- The foot of an immersion pump: it lets coolant in, guards the shaft's end and takes the pull of three straps that clamp the casing rings together.
- Depths are from the shoulder of the lowest casing ring. This shoulder is 101 mm across with a 1.8 mm outer radius, and the part must centre on it. Inside the part, the ring's spigot, 94.2 mm across, reaches down to depth 8 mm.
- Straps: 18 mm wide, at 60, 180 and 300°, inner face 50.6 mm from the axis. Each pulls up with 2.5 kN through a hook of 2.5 mm inside radius, centred 48.1 mm from the axis at depth 47 mm. The hook's straight toe rises inward at 29° to the vertical, to depth 39 mm, and must be propped near its end or the hook uncurls.
- A 31 mm screw turns inside; the shaft ends at depth 42 mm.
- Lowest liquid level: depth 2 mm. Depth limit: 77 mm.
- 60 L/min of emulsion, 60 °C, chips up to 3 mm.
- Optional strainer: three 3.3 mm holes on a 67 mm circle.
- 6,000 a year.

Three straps pull on this part with 7.5 kN in all, and it needs large openings as well. I draw it from 1.5 mm stainless 304 and pierce it afterwards, so that the holes keep their shape.

Three oval windows, 48 x 24 mm, stand between the straps. They pass 60 L/min at 0.37 m/s even without the 60 mm hole in the floor. Their top edge is 7 mm below the lowest level. The three webs left between them carry the pull at 7,500 / (3 × 54 × 1.5) = 31 MPa.

The floor is pressed up 9 mm in the middle. The rounded shoulder of this recess lies right under the hooks' toes and props them. The hooks enter through slots 20 mm wide in the channel around it, and bear on the slots' outer edge.

The upper edge is turned to a cone, 30° to the horizontal. The casing's round shoulder centres itself in it when the straps are tightened. The foot is at depth 50 mm, 8 mm beyond the shaft's end.

The model, in FreeCAD:

```python
"""Suction cup. Z runs up from its underside, which lies at depth 50.1 mm.
STACK_Z and CUP_Z are heights in the pump: of the casing's shoulder and of this underside."""

import FreeCAD as App
import Part
from FreeCAD import Vector
from math import cos, radians, sin, tan

STACK_Z = 52
STRAP_ANGLES, CUP_WINDOW_ANGLES = (60, 180, 300), (0, 120, 240)
STACK_R = 50.5
CUP_T, BEAD_R, CUP_RECESS_R, CUP_RECESS_H, CUP_HOLE_D, STRAINER_PCD = 1.5, 4.5, 38, 9, 60, 67
CUP_WINDOW, CUP_WINDOW_Z = (48, 24), 29
HOOK_SLOT, CUP_Z = (42.5, 48.3, 20), 1.9  # inner and outer radius, width; the outer edge rests in the bottom of the hook
CUP_SEAT, CUP_H = (1.3, 0.75), STACK_Z + 0.65 - CUP_Z  # the first chamber's round shoulder centres in this 30 degree seat
ORIGIN, AXIS_Z = Vector(0, 0, 0), Vector(0, 0, 1)


def polar(r, angle):
    return r * cos(radians(angle)), r * sin(radians(angle))


def circle_of(pcd, count, start=45):
    return [polar(pcd / 2, start + k * 360 / count) for k in range(count)]


STRAINER_HOLES = circle_of(STRAINER_PCD, 3, STRAP_ANGLES[0])


def left_of(direction):
    return Vector(-direction.z, 0, direction.x)


def sheet_side(points, distance):
    """The edges at a distance to the left of a line with rounded corners, and their two end points."""
    corners = [Vector(p[0], 0, p[1]) for p in points]
    first = corners[0] + left_of((corners[1] - corners[0]).normalize()) * distance
    edges, at = [], first
    for i in range(1, len(corners) - 1):
        corner, radius = corners[i], points[i][2]
        d1 = (corner - corners[i - 1]).normalize()
        d2 = (corners[i + 1] - corner).normalize()
        turn = 1 if left_of(d1).dot(d2) > 0 else -1
        length = radius * tan(d1.getAngle(d2) / 2)
        centre = corner - d1 * length + left_of(d1) * (turn * radius)
        start = corner - d1 * length + left_of(d1) * distance
        middle = centre + (corner - centre).normalize() * (radius - turn * distance)
        end = corner + d2 * length + left_of(d2) * distance
        edges += [Part.LineSegment(at, start).toShape(), Part.Arc(start, middle, end).toShape()]
        at = end
    last = corners[-1] + left_of((corners[-1] - corners[-2]).normalize()) * distance
    edges.append(Part.LineSegment(at, last).toShape())
    return edges, first, last


def sheet(points, thickness):
    """The section of a sheet that lies left of a line with rounded corners (u, v, radius)."""
    right, right_first, right_last = sheet_side(points, 0)
    left, left_first, left_last = sheet_side(points, thickness)
    edges = right + [Part.LineSegment(right_last, left_last).toShape()]
    edges += left[::-1] + [Part.LineSegment(left_first, right_first).toShape()]
    return Part.Face(Part.Wire(edges))


def bore(shape, d, z0, z1, at=((0, 0),)):
    for x, y in at:
        shape = shape.cut(Part.makeCylinder(d / 2, z1 - z0, Vector(x, y, z0)))
    return shape


CUP_LINE = [(0, CUP_RECESS_H), (CUP_RECESS_R, CUP_RECESS_H, 2), (CUP_RECESS_R + 1, 0, 4), (STACK_R, 0, BEAD_R), (STACK_R, CUP_H)]


def hook_slot(height):
    inside, outside, width = HOOK_SLOT
    slot = Part.makeCylinder(outside, height).cut(Part.makeCylinder(inside, height))
    slot = slot.common(Part.makeBox(outside, width, height, Vector(outside / 2, -width / 2, 0)))
    slot = slot.removeSplitter()
    corners = [e for e in slot.Edges if e.BoundBox.ZLength > height / 2 and abs(e.CenterOfMass.y) > 1]
    return slot.makeFillet(1, corners)


cup = sheet(CUP_LINE, CUP_T).revolve(ORIGIN, AXIS_Z, 360)
cup = cup.cut(Part.makeCone(STACK_R - CUP_T, STACK_R - CUP_T + CUP_SEAT[0], CUP_SEAT[1], Vector(0, 0, CUP_H - CUP_SEAT[1])))
cup = bore(cup, CUP_HOLE_D, 0, CUP_H)
cup = bore(cup, 3.3, 0, CUP_H, STRAINER_HOLES)  # for the screws of a strainer

slot = hook_slot(CUP_RECESS_H + 2)
for angle in STRAP_ANGLES:
    cup = cup.cut(slot.rotated(ORIGIN, AXIS_Z, angle))

ellipse = Part.Ellipse(
    Vector(0, CUP_WINDOW[0] / 2, CUP_WINDOW_Z),
    Vector(0, 0, CUP_WINDOW_Z + CUP_WINDOW[1] / 2),
    Vector(0, 0, CUP_WINDOW_Z),
)
window = Part.Face(Part.Wire([ellipse.toShape()])).extrude(Vector(STACK_R + 1, 0, 0))
for angle in CUP_WINDOW_ANGLES:
    cup = cup.cut(window.rotated(ORIGIN, AXIS_Z, angle))

result = cup.removeSplitter()
Part.show(result)
```
